Lid of a scanner housing: it seals to IP65 and sheds the heat. Origin: seal plane on the centre line, y aft, z up.

The lower half's rim is 130 mm wide, from y −71.5 to 150, with 10 mm corners and M3 threads at x ±56, y −52, 45 and 130. A slide at z 21 carries it by M4 screws at y −46 and −14: 59 N.

Inside hang two boards, backs at z 7, on M2.5 screws. One has holes at x ±41, y −48 and 4, and at (−4, −6); its converter parts shed 9 W around (−12, −10). The other has holes at x ±37, y 48 and 112; its 40 mm square chip sheds up to 40 W at y 80, top at z 11.7. Thermal pads work at 0.8 mm.

A 50 mm fan at y 96, underside at z 22, blows down; its cover needs M3 threads at x ±49, y 104, and its lead a 6 mm hole at (49, 60), which a rubber grommet seals. Air to 45 °C; 150 a year.

Heat has to cross a sealed wall, so the wall is metal: 6061-T6, milled from plate and painted white. Fins, seats and threads are cut without tooling.

The roof is 1.5 mm thick. Above it stand 21 fins, 1.2 mm thick and 6 high, from y 15 to 138. A 14 mm gallery cut across them under the fan spreads its air into every gap. Over the chip the roof is 2 mm thicker, which spreads the heat and meets the pad. A land comes down to z 7.8 over the converter, 0.8 mm from the board, and the fifth board screw keeps its pad squeezed.

A groove 1.15 mm deep squeezes a 1.5 mm cord by 23%, and each closing screw has a seat for its own O-ring. The slide stands on a plinth 5 mm high with a boss under each thread, so the M4 threads end blind and cannot leak.

The model, in build123d:

```python
"""Upper shell."""

import math
from build123d import *

THERMAL_GAP = 0.8
RELEASE_Y = -30
SHOE_SCREWS = [(0, -16), (0, 16)]
SHELL_HALF = 65
SHELL_Y = (-71.5, 150)
SHELL_CORNER = 10
TAIL_LEAN = 28
SHELL_SCREWS = [(x, y) for x in (-56, 56) for y in (-52, 45, 130)]
LID_H, LID_LAND, LID_BEVEL, LID_ROOF = 16, 4, 4.4, 1.5
LID_STEPS = ((4, 6), (6, LID_H - LID_ROOF))  # the room inside: inset, height
PAD_X, PAD_Y, PAD_SIZE, PAD_H, PAD_BEVEL = 46.5, -42, (27, 46), 5, 1.5
PLINTH, PLINTH_THREAD = (54, 18), 7.2  # under the slide; the threads end blind in the bosses below
FINS, FIN_PITCH, FIN_T, FIN_Y, FIN_H, GALLERY = 21, 4.2, 1.2, (15, 138), 6, 14
FAN_Y = 96
HOOD_SCREWS = [(-49, 104), (49, 104)]
HOOD_THREAD = 5.6
FAN_LEAD_AT = (49, 60)
FAN_LEAD_HOLE = 6
CORD_INSET = 1.9
GROOVE = (2, 1.15)
SCREW_RING_SEAT = (5.8, 0.75)
BOSS_Z, BOSS_THREAD, SHOE_BOSS_Z = 7, 5.4, 10
MAIN_Y = -22
CONVERTER_SCREW, BOSS_D = (-4, -16), 6.8  # it draws the board against the converter's pad
MAIN_HOLES = [(x, y) for x in (-41, 41) for y in (-26, 26)] + [CONVERTER_SCREW]
LAND_AT, LAND_SIZE, LAND_TONGUE, LAND_CORNER = (-12.5, -12), (35, 18), (15, 9), 3
COMPUTER_Y = 80
COMPUTER_HOLES = [(x, y) for x in (-37, 37) for y in (-32, 32)]
SPREADER = 54
SPREADER_Z = 12.5
DROOP = 18
UP = (Align.CENTER, Align.CENTER, Align.MIN)
Z = Vector(0, 0, 1)
CLEAR = {2: 2.2, 2.5: 2.7, 3: 3.4, 4: 4.5}
COUNTERBORE = {3: 6.5, 4: 8}
PITCH = {2: 0.4, 2.5: 0.45, 3: 0.5, 4: 0.7, 5: 0.8, 6: 1, 8: 1.25}


def hole(at, along, d, depth):
    with Locations(Plane(at, z_dir=along)):
        Cylinder(d / 2, depth, align=UP, mode=Mode.SUBTRACT)


def drill_depth(d, depth):
    """The tap drill goes three pitches past a blind thread."""
    return depth + 3 * PITCH[d]


def blind_thread(at, along, d, depth):
    hole(at, along, d, depth)
    hole(at, along, d - PITCH[d], drill_depth(d, depth))


def converter_land():
    """As it lies on the scanner board."""
    with BuildSketch() as land:
        with Locations(LAND_AT):
            Rectangle(*LAND_SIZE)
            with Locations((0, -(LAND_SIZE[1] + LAND_TONGUE[1]) / 2)):
                Rectangle(*LAND_TONGUE)
        fillet(land.vertices(), LAND_CORNER)
    return land.sketch


def shell_plan(inset, z=0, leaning=False):
    front, rear = SHELL_Y
    if leaning:
        front, rear = front - z * math.tan(math.radians(DROOP)), rear + z * math.tan(math.radians(TAIL_LEAN))
    side, ends = inset if isinstance(inset, tuple) else (inset, inset)
    with BuildSketch(Plane.XY.offset(z)) as plan:
        with Locations((0, (front + rear) / 2)):
            RectangleRounded(2 * (SHELL_HALF - side), rear - front - 2 * ends, SHELL_CORNER - side)
    return plan.sketch


LAND_PLANE = Plane((0, MAIN_Y, BOSS_Z + THERMAL_GAP), x_dir=(1, 0, 0), z_dir=(0, 0, -1))  # the board hangs face down
LID_BOSSES = [(x, MAIN_Y - y) for x, y in MAIN_HOLES] + [(x, y + COMPUTER_Y) for x, y in COMPUTER_HOLES]
LID_SEAT = 6  # under the heads of the screws that close the housing

land = converter_land()
with BuildPart() as shell:
    loft([shell_plan(0), shell_plan(0, LID_LAND), shell_plan(LID_BEVEL, LID_H)], ruled=True)
    with BuildSketch(Plane.XY.offset(LID_H)):
        with Locations((-PAD_X, PAD_Y), (PAD_X, PAD_Y)):
            RectangleRounded(*PAD_SIZE, 6)
        with Locations((0, RELEASE_Y)):
            SlotOverall(*PLINTH, rotation=90)
    extrude(amount=PAD_H)
    chamfer(shell.edges().group_by(Axis.Z)[-1], PAD_BEVEL)
    with Locations((0, sum(FIN_Y) / 2, LID_H)):
        with GridLocations(FIN_PITCH, 1, FINS, 1):
            Box(FIN_T, FIN_Y[1] - FIN_Y[0], FIN_H, align=UP)
    with Locations((0, FAN_Y, LID_H)):
        Box(2 * SHELL_HALF, GALLERY, FIN_H, align=UP, mode=Mode.SUBTRACT)
    for inset, height in LID_STEPS:
        with BuildSketch() as room:
            add(shell_plan(inset))
            for x, y in SHELL_SCREWS:
                with Locations((x + math.copysign(5, x), y)):
                    SlotCenterToCenter(10, 9, mode=Mode.SUBTRACT)
            fillet([v for v in room.vertices() if abs(abs(v.X) - SHELL_HALF + inset) < 0.01 and any(abs(v.Y - y) < 4.6 for _, y in SHELL_SCREWS)], 2.6)
        extrude(amount=height, mode=Mode.SUBTRACT)
    with Locations(*[(x, y + RELEASE_Y, SHOE_BOSS_Z) for x, y in SHOE_SCREWS]):
        Cylinder(4, LID_H - LID_ROOF - SHOE_BOSS_Z, align=UP)
    with Locations(*[(x, y, BOSS_Z) for x, y in LID_BOSSES + HOOD_SCREWS]):
        Cylinder(BOSS_D / 2, LID_H - LID_ROOF - BOSS_Z, align=UP)
    with BuildSketch(LAND_PLANE):
        add(land)
    extrude(amount=-(LID_H - LID_ROOF - BOSS_Z - THERMAL_GAP))
    with BuildSketch(Plane.XY.offset(SPREADER_Z)):
        with Locations((0, COMPUTER_Y)):
            RectangleRounded(SPREADER, SPREADER, 6)
    extrude(amount=LID_H - LID_ROOF - SPREADER_Z)
    with BuildSketch():
        add(shell_plan(CORD_INSET - GROOVE[0] / 2))
        add(shell_plan(CORD_INSET + GROOVE[0] / 2), mode=Mode.SUBTRACT)
    extrude(amount=GROOVE[1], mode=Mode.SUBTRACT)
    for x, y in SHELL_SCREWS:
        hole((x, y, 0), Z, *SCREW_RING_SEAT)
        hole((x, y, 0), Z, CLEAR[3], LID_SEAT)
        hole((x, y, LID_SEAT), Z, COUNTERBORE[3], 20)
    for x, y in LID_BOSSES:
        blind_thread((x, y, BOSS_Z), Z, 2.5, BOSS_THREAD)
    for x, y in SHOE_SCREWS:
        blind_thread((x, y + RELEASE_Y, LID_H + PAD_H), -Z, 4, PLINTH_THREAD)
    for x, y in HOOD_SCREWS:
        blind_thread((x, y, LID_H), -Z, 3, HOOD_THREAD)
    hole((*FAN_LEAD_AT, LID_H), -Z, FAN_LEAD_HOLE, LID_ROOF)

result = shell.part
```
